Upper half of a toy quadcopter's arm, carrying a motor and a rotor spindle. Datum: ground under the spindle, x outward, z up.

1. Motor: can 8 × 20 mm, axis at x = −13, output face down at z = 28. It gives 1.5 mN m and up to 1.9 W of heat. Gears need the 13 mm centres held.
2. Spindle: 2 mm, in two 2 × 5 × 2.5 mm bearings, outer faces at z = 28.5 and 46.
3. Lower half: meets at z = 31; screw sockets at x = −26.5 (z = 32.1) and −52 (z = 33.8).
4. Body: a 3.5 mm post ends at z = 40, at (−66.6, −5.3). It takes 60 N sideways in a landing. The body's opening is cut to suit.
5. Guard: a band up to z = 32.2, 43° to each side of x, but cut down to z = 31 within 2.3 mm of x; 1.4 mm screw there, at x = 15.1.
6. Four leads leave at the root.
7. Blades sweep above z = 53.5.
8. 200,000 a year.

Motor and bearings sit in one ABS moulding, so a single mould sets the 13 mm gear centres. The motor is pushed up into a tower against a shoulder at z = 48. Four pointed ribs bite 0.05 to 0.06 mm into its path; they flatten before the thin sleeve is overstretched. Three such ribs hold each bearing.

The tower ends at z = 52.7, under the blades. Four slots in its head let heat out, and one of them passes the motor's leads into a channel down the sleeve.

The beam is a hollow section with 0.9 mm walls that grows toward the root, where the bending is greatest. A bulkhead closes it there, with a gateway for the leads. Beyond it a tab fits over the body's post by a 1 mm deep socket, so that the sideways load does not rest on the screw alone.

Seats, slots and window run along z, which lets the part draw straight.

The model, in FreeCAD:

```python
"""Arm top CW."""

import math

import FreeCAD as App
import Part
from FreeCAD import Vector

WALL, ARM_WALL, SMALL_WALL = 1.0, 0.9, 1.2
GAP = 0.15  # between mouldings
PILOT_D, PILOT_DEEP, CLEAR_D = 1.35, 4.8, 1.9
BOSS_D = 3.5
TUBE_D = 5.5
SOCKET_DEEP = 1
ARM_SEAM, ARM_DRAFT = 31, 2
BEAM = [(-78, 11, 7.8, 38.6, 42.4), (-12, 6.3, 3.7, 35.2, 38)]  # x, half width, half width of the top, z of the bevel, z of the top
ROOT_X, ROOT_SKEW = -66.5, 36
ROOT_PLANE = App.Placement(Vector(ROOT_X, 0, 0), App.Rotation(Vector(0, 0, 1), ROOT_SKEW))  # its y runs along the slanted root
TAB = (-3.2, -4.2)
POST_Z = 40
GATEWAY, GATEWAY_Z = (-2, 6), 38  # for the leads
POCKETS, POCKET_RIM, POCKET_DEEP = [(-60, -43.5), (-39.5, -23.5)], 1.6, 1
ARM_SCREWS = [((-26.5, 0), 32.1), ((-52, 0), 33.8)]  # place, z of the boss's end
POD_R = 13.3
POD_RIM_Z = 34.4
POD_RIM_R = 1.2
POD_TOP = 38.2
POD_TAIL_X, POD_TAIL_R = -18.5, 4.5
VENT_AT, VENT_ANGLES, VENT_L, VENT_W = 8.7, (0, 95, -95), 7, 5.2
TOWER_Z, TOWER_R, TOWER_FOOT_R, HOUSING_Z, HOUSING_R = 52.7, 5, 5.9, 46, 4.3
LUG_X, LUG_R, LUG_Z, EAR_T = 15.1, 1.9, 27.6, 1.6
GUARD_SCREW_D = 1.4
MODULE = 0.4
GEAR_TEETH = 55
PINION_TEETH = 10
MOTOR_X = -MODULE * (GEAR_TEETH + PINION_TEETH) / 2
MOTOR_D = 8
MOTOR_L = 20
MOTOR_Z = 28
BEARING_D = 5
BEARING_W = 2.5
LOWER_BEARING_Z = 28.5
CRUSH, CRUSH_DRAFT, CRUSH_DEEP = 0.05, 0.01, 0.5  # crush ribs of the motor's and bearings' seats: bite at the mouth, its growth inward, depth of their section
BAND_H = 4.6
BAND_ANGLE = 43


def tan(degrees):
    return math.tan(math.radians(degrees))


def on_root(at):
    """A point of the root's plane in the arm's frame."""
    point = ROOT_PLANE.multVec(Vector(at[0], at[1], 0))
    return point.x, point.y


def rectangle(x0, x1, y0, y1, r=0):
    return [(x0, y0, r), (x1, y0, r), (x1, y1, r), (x0, y1, r)]


def inset(corners, by):
    """An anticlockwise outline moved inward."""
    moved = []
    for before, (x, y, r), after in zip([corners[-1], *corners], corners, [*corners[1:], corners[0]]):
        a = Vector(x - before[0], y - before[1], 0).normalize()
        b = Vector(after[0] - x, after[1] - y, 0).normalize()
        step = Vector(-a.y - b.y, a.x + b.x, 0) * (by / (1 + a.dot(b)))
        moved.append((x + step.x, y + step.y, r and max(r - math.copysign(1, a.cross(b).z) * by, 0.2)))
    return moved


def outline(corners, z):
    """A closed wire at z through corners x, y, radius."""
    bends = []
    for before, (x, y, r), after in zip([corners[-1], *corners], corners, [*corners[1:], corners[0]]):
        corner = Vector(x, y, z)
        if not r:
            bends.append([corner])
            continue
        a = Vector(before[0] - x, before[1] - y, 0).normalize()
        b = Vector(after[0] - x, after[1] - y, 0).normalize()
        half = a.getAngle(b) / 2
        reach = r / math.tan(half)
        middle = corner + (a + b).normalize() * (r / math.sin(half) - r)
        bends.append([corner + a * reach, middle, corner + b * reach])
    edges = []
    for bend, following in zip(bends, [*bends[1:], bends[0]]):
        if len(bend) == 3:
            edges.append(Part.Arc(*bend).toShape())
        edges.append(Part.LineSegment(bend[-1], following[0]).toShape())
    return Part.Wire(edges)


def drafted(corners, z0, z1, draft=1, place=App.Placement()):
    """A prism that has this outline at z0 and narrows toward z1."""
    narrowed = inset(corners, abs(z1 - z0) * tan(draft))
    prism = Part.makeLoft([outline(corners, z0), outline(narrowed, z1)], True, True)
    return prism.transformed(place.toMatrix())


def edges_at(shape, z):
    """The edges that lie level at z."""
    return [e for e in shape.Edges if all(abs(v.Z - z) < 1e-4 for v in e.Vertexes)]


def peg(at, z0, z1, d, draft=0.7):
    """A round boss or core pin, d across at its free end z1 and thicker toward its root z0."""
    base, way = Vector(at[0], at[1], z0), Vector(0, 0, math.copysign(1, z1 - z0))
    high = abs(z1 - z0)
    if draft:
        return Part.makeCone(d / 2 + high * tan(draft), d / 2, high, base, way)
    return Part.makeCylinder(d / 2, high, base, way)


def pilot(at, z, way, d=PILOT_D, deep=PILOT_DEEP):
    """The cored hole of a thread-forming screw that enters at z, with its lead-in."""
    return peg(at, z - way, z + way * deep, d - 0.05, 0.6).fuse(peg(at, z - way * 0.1, z + way * 0.3, d, 35))


def rib(a, b, z0, z1, thick):
    """A wall from a to b that is rooted at z0, and has this thickness at its free edge z1."""
    a, b, half = Vector(a[0], a[1], 0), Vector(b[0], b[1], 0), thick / 2 + abs(z1 - z0) * tan(0.6)
    place = App.Placement(a, App.Rotation(Vector(1, 0, 0), b - a))
    return drafted(rectangle(0, (b - a).Length, -half, half), z0, z1, 0.6, place)


def revolved(profile):
    """A turned shape from its points radius, z."""
    points = [Vector(r, 0, z) for r, z in profile]
    return Part.Face(Part.makePolygon([*points, points[0]])).revolve(Vector(0, 0, 0), Vector(0, 0, 1), 360)


def beam_sizes(x):
    (x0, *root), (x1, *end) = BEAM
    return [a + (b - a) * (x - x0) / (x1 - x0) for a, b in zip(root, end)]


def beam_side(x, past):
    """One side of the arm's upper section, from past the seam to its top."""
    half, top_half, bevel_z, top_z = beam_sizes(x)
    lean = lambda z: half - (z - ARM_SEAM) * tan(ARM_DRAFT)
    start = ARM_SEAM - past
    return [(lean(start), start, 0), (lean(bevel_z), bevel_z, 0.8), (top_half, top_z, 0.8)]


def beam_section(x, wall, past):
    side = beam_side(x, past)
    corners = [*side, *((-y, z, r) for y, z, r in reversed(side))]
    return inset([(y, z, 0 if wall else r) for y, z, r in corners], wall)


def beam(wall=0.0):
    """The arm's beam above its seam; with a wall, the room inside, which runs past the seam and the root."""
    past = wall and wall + 1
    shape = Part.makeLoft([outline(beam_section(x, wall, past), x) for x in (BEAM[0][0] - wall, BEAM[1][0])], True, True)
    # The sections' x, y and z become the arm's y, z and x
    return shape.transformed(App.Placement(Vector(0, 0, 0), App.Rotation(Vector(1, 1, 1), 120)).toMatrix())


def teardrop(r, tail_x, tail_r, z):
    """A circle round the rotor axis, drawn out toward a second one."""
    sin = (r - tail_r) / -tail_x
    cos = math.sqrt(1 - sin * sin)
    a, b = Vector(-r * sin, r * cos, z), Vector(tail_x - tail_r * sin, tail_r * cos, z)
    a_low, b_low = Vector(a.x, -a.y, z), Vector(b.x, -b.y, z)
    return Part.Wire([
        Part.Arc(a_low, Vector(r, 0, z), a).toShape(),
        Part.LineSegment(a, b).toShape(),
        Part.Arc(b, Vector(tail_x - tail_r, 0, z), b_low).toShape(),
        Part.LineSegment(b_low, a_low).toShape(),
    ])


def pod_plan(z, less):
    return teardrop(POD_R - less, POD_TAIL_X, POD_TAIL_R - less, z)


def pod_cap(wall=0.0):
    """The pod above the seam: a rim, and a low roof with two facets."""
    start, rim_z = ARM_SEAM - bool(wall), POD_RIM_Z - 0.6 * wall
    lean = lambda z: wall + (z - ARM_SEAM) * tan(ARM_DRAFT)
    roof = teardrop(8.8 - 0.3 * wall, POD_TAIL_X + 2, 2.4 - 0.3 * wall, POD_TOP - wall)
    cap = Part.makeLoft([pod_plan(start, lean(start)), pod_plan(rim_z, lean(rim_z)), roof], True, True)
    if not wall:
        cap = cap.makeFillet(POD_RIM_R, edges_at(cap, rim_z))
    for angle in (47, -47):
        turn = App.Placement(Vector(0, 0, 0), App.Rotation(Vector(0, 0, 1), angle))
        facet = turn * App.Placement(Vector(POD_R - 0.6, 0, POD_RIM_Z - 0.1), App.Rotation(Vector(0, 1, 0), 37))
        cap = cap.cut(Part.makeBox(60, 60, 30, Vector(-30, -30, -wall)).transformed(facet.toMatrix()))
    return cap


def pocket(x0, x1, grow=0.0):
    """A slanted recess in the beam's top; grown, the wall that follows it inside."""
    rise = (BEAM[1][4] - BEAM[0][4]) / (BEAM[1][0] - BEAM[0][0])
    top_plane = App.Placement(Vector(0, 0, beam_sizes(0)[3]), App.Rotation(Vector(0, 1, 0), -math.degrees(math.atan(rise))))
    w0, w1, skew = beam_sizes(x0)[1] - POCKET_RIM, beam_sizes(x1)[1] - POCKET_RIM + 0.2, 0.6
    corners = [(x0 + skew * w0, -w0, 1.2), (x1 + skew * w1, -w1, 1.2), (x1 - skew * w1, w1, 1.2), (x0 - skew * w0, w0, 1.2)]
    return drafted(inset(corners, -grow), 0.3, -POCKET_DEEP - grow, 15, top_plane)


def lug_plan():
    """The ear's outline at the pod's outer end; the guard's eye and the lower half's lug lie under it."""
    return rectangle(POD_R - 0.8, LUG_X + LUG_R, -LUG_R, LUG_R, 1.5)


def root_cut():
    """All that lies beyond the arm's slanted root."""
    return Part.makeBox(30, 60, 50, Vector(-30, -30, 0)).transformed(ROOT_PLANE.toMatrix())


def bulkhead(root_z, edge_z):
    """The wall that closes a shell just inside the root."""
    return rib(on_root((0.8, -16)), on_root((0.8, 16)), root_z, edge_z, ARM_WALL)


def root_lobe(at, d, z0, z1):
    """A lobe that reaches from the bulkhead round a point of the root's plane."""
    (x, y), r = at, d / 2
    return drafted([(x - r, y - r, r - 0.1), (1, y - r, 0), (1, y + r, 0), (x - r, y + r, r - 0.1)], z0, z1, 0.6, ROOT_PLANE)


def guard_window(z):
    """The opening for the guard's band, from the seam to z."""
    angle = math.radians(BAND_ANGLE)
    corners = [(r * math.cos(angle), side * r * math.sin(angle), 0) for r, side in ((9, -1), (23, -1), (23, 1), (9, 1))]
    return drafted(inset(corners, -0.2), ARM_SEAM - 0.5, z)


def tower_slots():
    """The four slots in the motor tower's head, which cool the motor and pass its leads."""
    slots = [rectangle(MOTOR_X - 1.2, MOTOR_X + 1.2, 3.5, 7), rectangle(MOTOR_X - 1.2, MOTOR_X + 1.2, -7, -3.5),
             rectangle(MOTOR_X - 7, MOTOR_X - 2.9, -1.3, 1.3), rectangle(MOTOR_X + 3.5, MOTOR_X + 7, -0.9, 0.9)]
    return [drafted(slot, TOWER_Z + 1, z) for slot, z in zip(slots, (46.2, 46.2, 45.2, 44.5))]


def crush_ribs(angles, r, start, grip, end):
    """Pointed ribs round a part of radius r, which flatten before their bore's wall yields. They rise from z = start, and bite from grip to end."""
    crest = ((r + CRUSH_DEEP / 2, start), (r - CRUSH, grip), (r - CRUSH - CRUSH_DRAFT, end))
    ridge = Part.makeLoft([outline([(x, 0, 0), (x + CRUSH_DEEP, -CRUSH_DEEP, 0), (x + CRUSH_DEEP, CRUSH_DEEP, 0)], z) for x, z in crest], True, True)
    return [ridge.rotated(Vector(0, 0, 0), Vector(0, 0, 1), angle) for angle in angles]


def bearing_seat(z, way):
    """The seat of an MR52 bearing whose outer face lies at z, with its lead-in and three crush ribs."""
    r = BEARING_D / 2 - 0.01
    seat = revolved([(0, z - way), (r + 0.25, z - way), (r + 0.25, z), (r + 0.005, z + way * 0.3), (r - 0.02, z + way * BEARING_W), (0, z + way * BEARING_W)])
    return seat.cut(crush_ribs((0, 120, 240), r, z, z + way * 0.9, z + way * 3))


def arm_top_room(wall):
    room = beam(wall).fuse(pod_cap(wall)).removeSplitter()
    return room.cut([pocket(*span, wall) for span in POCKETS])


top = beam().fuse(pod_cap()).removeSplitter()
top = top.cut([pocket(*span) for span in POCKETS])

# Motor tower and bearing housing
tower = Part.makeLoft([
    Part.Wire(Part.makeCircle(TOWER_FOOT_R, Vector(MOTOR_X - 0.75, 0, POD_TOP - 2.2))),
    Part.Wire(Part.makeCircle(TOWER_R, Vector(MOTOR_X, 0, TOWER_Z))),
], True, True)
tower = tower.makeFillet(0.5, edges_at(tower, TOWER_Z))
housing = Part.makeLoft([
    teardrop(HOUSING_R, MOTOR_X, HOUSING_R + 0.9, POD_TOP - 1.5),
    teardrop(HOUSING_R - 0.6, MOTOR_X, HOUSING_R + 0.3, HOUSING_Z),
], True, True)
housing = housing.makeFillet(0.4, edges_at(housing, HOUSING_Z))
top = top.fuse(tower).fuse(housing).removeSplitter()

# Ear for the guard's screw
top = top.fuse(drafted(lug_plan(), ARM_SEAM, ARM_SEAM + EAR_T, 2)).removeSplitter()
top = top.cut(peg((LUG_X, 0), ARM_SEAM - 1, ARM_SEAM + 3, GUARD_SCREW_D + 0.1, 0))
top = top.cut(guard_window(LUG_Z + BAND_H + 0.05).cut(drafted(inset(lug_plan(), -0.3), ARM_SEAM + EAR_T, ARM_SEAM - 1, 2)))

# The room inside, less the screw bosses and the bulkhead with its gateway
end_wall = bulkhead(TOWER_Z - 9, ARM_SEAM + GAP).cut(drafted(rectangle(-2, 4, *GATEWAY), ARM_SEAM - 1, GATEWAY_Z, 2, ROOT_PLANE))
top = top.cut(arm_top_room(ARM_WALL).cut([end_wall, *(peg(at, TOWER_Z, z, BOSS_D) for at, z in ARM_SCREWS)]))
top = top.cut([pilot(at, z, 1) for at, z in ARM_SCREWS])
top = top.fuse([
    peg((0, 0), POD_TOP - 0.5, LOWER_BEARING_Z, BEARING_D + 2 * WALL, 1.2),
    peg((MOTOR_X, 0), POD_TOP - 0.3, MOTOR_Z + 1, MOTOR_D + 2.4, 1.2),
]).removeSplitter()
top = top.cut(drafted(rectangle(-7.6, -3.7, -3, 3, 0.6), POD_TOP - 2, HOUSING_Z - WALL, 2))

# Bearing seats and the shaft's bore
top = top.cut([bearing_seat(LOWER_BEARING_Z, 1), bearing_seat(HOUSING_Z, -1), peg((0, 0), LOWER_BEARING_Z, HOUSING_Z, 3.9, 0.6)])

# Split sleeve that grips the 8 x 20 motor against a shoulder, and the channel for its leads
r, seat = MOTOR_D / 2, MOTOR_Z + MOTOR_L
bore = [(0, MOTOR_Z), (r + 0.5, MOTOR_Z), (r + 0.5, MOTOR_Z + 1), (r + 0.27, MOTOR_Z + 1.3), (r + 0.03, seat - 2.5), (r - 0.02, seat), (r - 0.8, seat), (r - 0.9, TOWER_Z - WALL), (0, TOWER_Z - WALL)]
sleeve = revolved(bore).cut(crush_ribs((45, 135, 225, 315), r, MOTOR_Z + 3, MOTOR_Z + 6, seat))
top = top.cut(sleeve.translated(Vector(MOTOR_X, 0, 0)))
top = top.cut(drafted(rectangle(MOTOR_X - 5.3, MOTOR_X - 3, -1.3, 1.3), MOTOR_Z, seat - 2))
top = top.cut(drafted(rectangle(MOTOR_X - 5.9, MOTOR_X - 3, -1.35, 1.35), MOTOR_Z, POD_TOP - 0.5))
top = top.cut(tower_slots())

# Vents over the gear
vent_plan = rectangle(VENT_AT - VENT_W / 2, VENT_AT + VENT_W / 2, -VENT_L / 2, VENT_L / 2, VENT_W / 2 - 0.3)
vent = Part.Face(outline(vent_plan, ARM_SEAM + 1)).extrude(Vector(0, 0, 8))
top = top.cut([vent.rotated(Vector(0, 0, 0), Vector(0, 0, 1), angle) for angle in VENT_ANGLES])
top = top.cut(root_cut())

# Tab with the socket for the body's post
top = top.fuse(root_lobe(TAB, TUBE_D, POST_Z - SOCKET_DEEP, POST_Z + SMALL_WALL)).removeSplitter()
top = top.cut([
    peg(on_root(TAB), POST_Z - SOCKET_DEEP - 0.1, POST_Z, BOSS_D + 0.1, 6),
    peg(on_root(TAB), POST_Z - 1, POST_Z + 2, CLEAR_D, 0),
])

result = top.removeSplitter()
Part.show(result)
```
